A tabletop hand trainer has a light plastic base, and the patient's hand overhangs its nose. This part closes the base from below and keeps it from tipping. Positions are in mm from the nose (x) and the centreline (y).

- Weigh at least 0.9 kg, with the centre of mass at x = 125 or more.
- Fit inside the housing's rim. The rim's outside is a smooth oval with half widths of 42 at x = 8, 68 at 47, 82 at 145, 72 at 230 and 42 at 267. The wall is 3 thick, and a flat end wall has its inner face at x = 268.
- Six M4 pillars end 7 above the table, at x = 31 and 245 (y ±44) and x = 125 (y ±66).
- A circuit board stands on four 4.2 mm spacers at x = 150 and 230, y ±27.
- Stick-on feet go underneath; nothing else may touch the table.
- Indoor use, wiped with disinfectant. 150 a year.

The plate has to be heavy and thin, so it is steel. The oval offers about 35,000 mm²; at 4 mm that gives 35,000 × 4 × 7.85 / 1,000,000 = 1.1 kg. Aluminium of the same size would weigh under 0.4 kg. Four millimetres below the pillars also leave 3 mm for the feet.

A flat outline with holes suits laser cutting and needs no tool. The edge stays 1.3 mm clear of the housing's side wall, so a moulded rim that varies a little still goes over it. The far end is cut straight to follow the flat end wall.

The six screw holes are 4.5 mm and countersunk from below, so no head reaches the table. The sinks go about 2.2 mm deep and leave nearly half the thickness under each head. Four 4.2 mm holes take the board's spacers as a press fit. Zinc plating protects the mild steel from disinfectant.

The part in OpenSCAD (millimetres):

```openscad
// Ballast plate. Closes the base and is its ballast. Here the nose is at x = -55, the centreline at y = 6 and the table at z = 0.

$fn = 96;
eps = 0.01;

BASE_Y = 6;
BASE_WALL = 3;
BASE_PLAN = [[-55, 0], [-47, 42], [-8, 68], [90, 82], [175, 72], [212, 42], [224, 0]];  // x, half width
FLOOR_Z = 3;
FLOOR_T = 4;
FLOOR_SCREWS = [[-24, 44], [70, 66], [190, 44]];
PANEL_X = 216;
MAIN_AT = 135;
MAIN_HOLES = [40, 27];

MAIN_POSTS = [for (sx = [-1, 1], sy = [-1, 1]) [sx * MAIN_HOLES[0], sy * MAIN_HOLES[1]]];

FLOOR_INSET = BASE_WALL + 1.3;
STANDOFF_D = 4.2;
SCREW_HOLE_D = 4.5;
SUNK_HEAD_D = 8.96;  // M4, ISO 10642

function both_sides(points) = [for (p = points, s = [-1, 1]) [p[0], BASE_Y + s * p[1]]];

// Closed cubic spline through points, as [knots, chord lengths, derivatives].
// The derivative at the seam is that of the cubic through the first four points.
function spline(points) =
    let (
        p = concat(points, [points[0]]),
        n = len(points),
        h = [for (i = [0 : n - 1]) norm(p[i + 1] - p[i])],
        a = h[0],
        b = a + h[1],
        c = b + h[2],
        seam = (p[1] - p[0]) * b * c / (a * (a - b) * (a - c))
             + (p[2] - p[0]) * a * c / (b * (b - a) * (b - c))
             + (p[3] - p[0]) * a * b / (c * (c - a) * (c - b)),
        rows = eliminate(p, h, [[0, seam]], 1)
    )
    [p, h, substitute(rows, [seam], n - 1)];

// Tridiagonal system for equal curvature on both sides of each knot
function eliminate(p, h, rows, i) =
    i == len(h) ? rows :
    let (
        last = rows[i - 1],
        d = 2 * (h[i - 1] + h[i]) - h[i] * last[0],
        r = 3 * ((p[i] - p[i - 1]) * h[i] / h[i - 1] + (p[i + 1] - p[i]) * h[i - 1] / h[i])
    )
    eliminate(p, h, concat(rows, [[h[i - 1] / d, (r - h[i] * last[1]) / d]]), i + 1);

function substitute(rows, m, i) =
    i < 0 ? m : substitute(rows, concat([rows[i][1] - rows[i][0] * m[0]], m), i - 1);

// Point and direction at u, which counts the knots
function spline_point(c, u) =
    let (i = min(floor(u), len(c[1]) - 1), s = u - i)
    c[0][i] * (1 + 2 * s) * (1 - s) * (1 - s)
    + c[0][i + 1] * s * s * (3 - 2 * s)
    + (c[2][i] * s * (1 - s) * (1 - s) - c[2][i + 1] * s * s * (1 - s)) * c[1][i];

function spline_direction(c, u) =
    let (
        i = min(floor(u), len(c[1]) - 1),
        s = u - i,
        v = (c[0][i + 1] - c[0][i]) * 6 * s * (1 - s)
          + (c[2][i] * (1 - s) * (1 - 3 * s) + c[2][i + 1] * s * (3 * s - 2)) * c[1][i]
    )
    v / norm(v);

function spline_points(c, steps) =
    [for (k = [0 : len(c[1]) * steps - 1]) spline_point(c, k / steps)];

// Pairs of length along the spline and u
function length_table(c, steps) =
    let (
        n = len(c[1]) * steps,
        p = [for (k = [0 : n]) spline_point(c, k / steps)]
    )
    [for (k = 0, s = 0; k <= n; s = s + (k < n ? norm(p[k + 1] - p[k]) : 0), k = k + 1) [s, k / steps]];

function base_plan(inset) =
    let (
        ring = concat(
            [for (i = [6 : -1 : 0]) [BASE_PLAN[i][0], BASE_Y + BASE_PLAN[i][1]]],
            [for (i = [1 : 5]) [BASE_PLAN[i][0], BASE_Y - BASE_PLAN[i][1]]]
        ),
        rim = spline(ring),
        table = length_table(rim, 60),
        total = table[len(table) - 1][0],
        inner = [for (k = [0 : 39])
            let (u = lookup(total * k / 40, table), d = spline_direction(rim, u))
            spline_point(rim, u) + [-d[1], d[0]] * inset]
    )
    spline_points(spline(inner), 12);

module floor_plan() {
    difference() {
        polygon(base_plan(FLOOR_INSET));
        translate([PANEL_X - FLOOR_INSET, -100])
            square([100, 200]);
    }
}

module countersunk_hole() {
    cylinder(h = 5, d = SCREW_HOLE_D);
    translate([0, 0, -eps])
        cylinder(h = SUNK_HEAD_D / 2 + eps, r1 = SUNK_HEAD_D / 2 + eps, r2 = 0);
}

difference() {
    translate([0, 0, FLOOR_Z])
        linear_extrude(height = FLOOR_T)
            difference() {
                floor_plan();
                for (p = MAIN_POSTS)
                    translate([MAIN_AT + p[0], BASE_Y + p[1]])
                        circle(d = STANDOFF_D);
            }
    for (p = both_sides(FLOOR_SCREWS))
        translate([p[0], p[1], FLOOR_Z])
            countersunk_hole();
}
```
